The rear half of a robot's camera case: it carries the camera's circuit board and fixes the whole camera to the robot. Origin on the lens axis, in the plane of the two steel brackets behind it; z forward, y up. Millimetres.

- Brackets: tapped M3 at x = ±15, y = 15.
- Front half: a cross 38.6 over its arms, which are 20.6 wide. It meets this part at z = 7 and has 1.7 pilot holes at x = ±14.7, y = 0, ahead of the board.
- Board: rear face at z = 8.2, with 2.4 holes in line with those pilots. A socket 9.9 × 4.5 stands 6 deep behind it at y = -14.5 and must be reachable from the rear.
- The battery's lid slides over the camera: stay within y = 20.5 and x = ±26.

A wall may push the lens back with 10 N. 3,000 a year.

The brackets lie outside the cross, in its corners, so I start from a square plate, 38.7 mm wide and 2.5 mm thick. Its corners form ears with 3.4 mm holes at ±15 mm, and the M3 screws go in from the front, where the cross leaves them open. All four ears have holes; the upper two are used.

On the plate stands a cross-shaped wall up to the seam at z = 7, about 1.45 mm thick, to match the front half. It is ABS, moulded; the core forms wall and pillars in one pull.

Two pillars rise to 8.2 mm and carry the board. A 2.4 mm hole runs through each, so one screw from the rear clamps back, board and front. The heads lie in seats 1.2 mm deep.

A window of 10.6 × 5.2 mm opens the plate behind the socket, with 0.35 mm all round. Each side of the plate has three small notches.

The part in build123d (millimetres):

```python
"""Camera back."""

from build123d import *

DRAFT = 0.6
M3_CLEAR = 3.4
TAPPING_CLEAR = 2.4
BRACKET_AT = (15, -75)
CAMERA_SIZE, CAMERA_ARM, CAMERA_CORNER = 38.6, 20.6, 1.5
CAMERA_SEAM = 7
CAMERA_WALL = 1.4
CAMERA_EAR_T = 2.5
CAMERA_NOTCH, CAMERA_NOTCH_PITCH = 1.6, 6
CAMERA_BOARD_Z = 8.2
CAMERA_SCREWS = ((-14.7, 0), (14.7, 0))
CAMERA_BOSS_R, CAMERA_SCREW_SEAT = 2.2, 1.2
REAR_SOCKET_Y = -14.5
LOW = (Align.CENTER, Align.CENTER, Align.MIN)


def level(z):
    return Plane.XY.offset(z)


def cross_outline(inset=0.0):
    size, arm = CAMERA_SIZE - 2 * inset, CAMERA_ARM - 2 * inset
    with BuildSketch() as cross:
        Rectangle(size, arm)
        Rectangle(arm, size)
        corners = cross.vertices().sort_by_distance((0, 0, 0))
        chamfer(corners[:4], CAMERA_CORNER + inset / 2)
        fillet(cross.vertices().sort_by_distance((0, 0, 0))[-8:], max(1 - inset / 3, 0.5))
    return cross.sketch


outside, room = cross_outline(-0.05), cross_outline(CAMERA_WALL + 0.05)
with BuildPart() as back:
    with BuildSketch():
        RectangleRounded(CAMERA_SIZE + 0.1, CAMERA_SIZE + 0.1, 3.5)
        with GridLocations(2 * BRACKET_AT[0], 2 * BRACKET_AT[0], 2, 2):
            Circle(M3_CLEAR / 2, mode=Mode.SUBTRACT)
    extrude(amount=CAMERA_EAR_T)
    with BuildSketch(level(CAMERA_EAR_T)):
        add(outside)
    extrude(amount=CAMERA_SEAM - CAMERA_EAR_T, taper=DRAFT)
    with BuildSketch(level(CAMERA_SEAM)):
        add(room)
    extrude(amount=CAMERA_SEAM - CAMERA_EAR_T, dir=(0, 0, -1), taper=DRAFT, mode=Mode.SUBTRACT)
    with PolarLocations(CAMERA_SIZE / 2, 4), GridLocations(0, CAMERA_NOTCH_PITCH, 1, 3):
        Box(3, CAMERA_NOTCH, 1.6, align=LOW, mode=Mode.SUBTRACT)
    with Locations(*CAMERA_SCREWS):  # pillars that carry the board
        with Locations((0, 0, CAMERA_EAR_T)):
            Cone(CAMERA_BOSS_R + 0.1, CAMERA_BOSS_R, CAMERA_BOARD_Z - CAMERA_EAR_T, align=LOW)
        Cylinder(TAPPING_CLEAR / 2, CAMERA_BOARD_Z, align=LOW, mode=Mode.SUBTRACT)
        Cylinder(2.3, CAMERA_SCREW_SEAT, align=LOW, mode=Mode.SUBTRACT)
    with Locations((0, REAR_SOCKET_Y)):  # window for the rear socket
        Box(10.6, 5.2, CAMERA_EAR_T, align=LOW, mode=Mode.SUBTRACT)

result = back.part
```
